Each jaw of a small gripper rolls between two fixed tracks. Design the track; 6,000 are needed a year.

Datum: the housing's underside and the jaw's centre plane.

- Pocket in the aluminium housing: 20.6 mm long, 8.5 deep, corner radius 2.1, side wall 13 from the centre plane, or 13.15 on the side with the set screws.
- Rollers: four crossed rollers of 3 mm at 3.5 pitch, in a 14 mm cage that travels 6.5. Their line lies 8.0 from the centre plane and 2.5 above the underside.
- Load on one roller: up to 500 N, and about 1,140 N for a moment when a full-speed grip stops.
- Jaw flank at 7.7 from the centre plane; from 6.2 above the underside upwards, it widens to 8.4.
- Two M2.5 screws from above, 14 apart, 11.0 from the centre plane.
- On one side of the jaw, set screws push on the back to take out play.

Line contact at such loads calls for a hard, ground track, so the rail is bearing steel 100Cr6. It is milled soft, its raceway is induction hardened, and seat and back are ground before the raceway is ground from them.

The raceway is a 90 degree V centred on the roller line, with a 0.5 mm relief at its root for the grinding wheel. The face stands 8.3 mm from the centre plane, 0.6 mm clear of the jaw. With its back at 13, the rail is 4.7 mm thick, and 2.9 mm remain behind the V.

From 5.9 mm up the face steps back 0.4 mm, which leaves 0.3 mm beside the wider part of the jaw. A length of 20.4 mm keeps every roller's contact at least 1.5 mm from the rail's ends. The back corners are chamfered 2.2 mm, which clears the pocket's 2.1 mm radius even with the rail against the pocket's end. With 1.4 mm they would foul that radius on the side without set screws and hold the back 0.09 mm off the wall, so the rail wouldn't seat. The chamfer leaves only 0.7 mm behind the V at the rail's very ends, but 2.2 mm where the last roller can bear.

The M2.5 threads are 3.2 mm deep and end above the raceway's root.

The part in CadQuery (millimetres):

```python
"""Rail. Origin on the underside, in the middle of the raceway face; the rail lies toward +y."""

import math
import cadquery as cq

GUIDE_Z = 4  # the housing's underside; ROLLER_Z and RAIL_STEP_Z count from the same zero, 4 mm below it
TAP_DRILL = {2: 1.6, 2.5: 2.05, 3: 2.5, 4: 3.3}
RUN_OUT = {2: 0.8, 2.5: 1, 3: 1, 4: 1.5}  # drilled on under a blind thread
CHANNEL_H = 8.5
RAIL_BACK = 13
EAR_ROOM = 17.4  # between the stepped-back tops of two facing rails
JAW_W = 15.4
ROLLER_D = 3
ROLLER_Z = 6.5
ROLLER_GAP = 0.6
ROLLER_Y, RAIL_Y = (JAW_W + ROLLER_GAP) / 2, JAW_W / 2 + ROLLER_GAP
VEE = ROLLER_D / 2 * math.sqrt(2)  # from the roller line to the root of a 90 degree raceway
VEE_RELIEF_W = 0.5  # run-out for the grinding wheel
RAIL_L, RAIL_W, RAIL_CORNER, RAIL_STEP_Z = 20.4, RAIL_BACK - RAIL_Y, 2.2, 9.9  # the corner clears the pocket's 2.1 radius
RAIL_HOLES, RAIL_THREAD_DEPTH = [(-7, 2.7), (7, 2.7)], 3.2  # from the middle of the raceway face


def turned(profile):
    """A solid of revolution about z through (radius, z) points."""
    return cq.Workplane("XZ").polyline(profile).close().revolve(360, (0, 0, 0), (0, 1, 0))


def drill_point(d):
    return d / 2 / math.tan(math.radians(70))


def tapped_hole(d, depth):
    """A blind thread below z = 0, with its run-out and drill point."""
    core, drilled = TAP_DRILL[d], depth + RUN_OUT[d]
    return turned([(0, 0), (d / 2, 0), (d / 2, -depth), (core / 2, -depth), (core / 2, -drilled), (0, -drilled - drill_point(core))])


def raceway(y, z, length):
    """The square that crossed rollers fill, with the relief at both roots; along x."""
    square = cq.Workplane("YZ", origin=(0, y, z)).polygon(4, 2 * VEE).extrude(length / 2, both=True)
    relief = cq.Workplane("YZ", origin=(0, y, z)).rect(2 * VEE, VEE_RELIEF_W).extrude(length / 2, both=True)
    return square.union(relief)


rail = (
    cq.Workplane("XY")
    .box(RAIL_L, RAIL_W, CHANNEL_H, centered=(True, False, False))
    .edges("|Z and >Y")
    .chamfer(RAIL_CORNER)
)
ear_room = (
    cq.Workplane("XY", origin=(0, -RAIL_Y, RAIL_STEP_Z - GUIDE_Z))
    .box(RAIL_L, EAR_ROOM, CHANNEL_H, centered=(True, True, False))
)
rail = rail.cut(ear_room).cut(raceway(ROLLER_Y - RAIL_Y, ROLLER_Z - GUIDE_Z, RAIL_L))
for x, y in RAIL_HOLES:
    rail = rail.cut(tapped_hole(2.5, RAIL_THREAD_DEPTH).translate((x, y, CHANNEL_H)))

result = rail
```
